In a high-voltage feedthrough, this part seals a steel rod to the end of an alumina insulator, with air outside and ultra-high vacuum inside. Both stand on one plane, the datum. The insulator ends there in a spigot 11 mm across and 3 mm long, with a 7.5 mm bore, behind which it widens to 16 mm. The rod has a 7 mm shoulder on the same plane, and below it a 6 mm stem runs on for 10 mm to a contact pin. The joints are brazed and then see bakes at 350 °C, and the feedthrough is screwed in with 1 Nm, which passes through this part to the rod. We make 400 a year.

Steel grows more than twice as much as alumina when heated, so a rigid joint between them would crack the ceramic. The cap is Kovar, whose growth is close to alumina's, and its walls are only 0.5 mm thick, so they give toward the rod.

A skirt 2.5 mm deep goes over the spigot and stops 0.5 mm short of the wider ceramic. Below the floor a collar surrounds the stem, with a bore 2.5 mm long. Both bores are 0.1 mm over their mates, which leaves 0.05 mm a side for the braze. Spigot and shoulder stand on the floor, which sets their heights without a jig.

The thin collar still carries the torque: 1000 / (2π × 3.3² × 0.5) = 29 MPa in shear.

It is turned from bar, with the thin skirt supported on a plug, then nickel plated for the braze to wet.

The model, in OpenSCAD:

```openscad
// Terminal cap. A thin cup over the ceramic's spigot, with a collar round the rod's stem.

$fn = 96;

LIP_T = 0.5;  // thin walls give where unlike materials meet
BRAZE_GAP = 0.05;
NOSE_D = 11;
CAP_SKIRT_L = 2.5;
CAP_COLLAR_L = 2.5;
STEM_D = 6;
SKIRT_BORE = NOSE_D + 2 * BRAZE_GAP;
CAP_BORE = STEM_D + 2 * BRAZE_GAP;
eps = 0.01;

module cap() {
    difference() {
        union() {
            translate([0, 0, -LIP_T])
                cylinder(r = SKIRT_BORE / 2 + LIP_T, h = CAP_SKIRT_L + LIP_T);
            translate([0, 0, -CAP_COLLAR_L])
                cylinder(r = CAP_BORE / 2 + LIP_T, h = CAP_COLLAR_L);
        }
        cylinder(r = SKIRT_BORE / 2, h = CAP_SKIRT_L + eps);
        translate([0, 0, -CAP_COLLAR_L - eps])
            cylinder(r = CAP_BORE / 2, h = CAP_COLLAR_L + CAP_SKIRT_L + 2 * eps);
    }
}

cap();
```
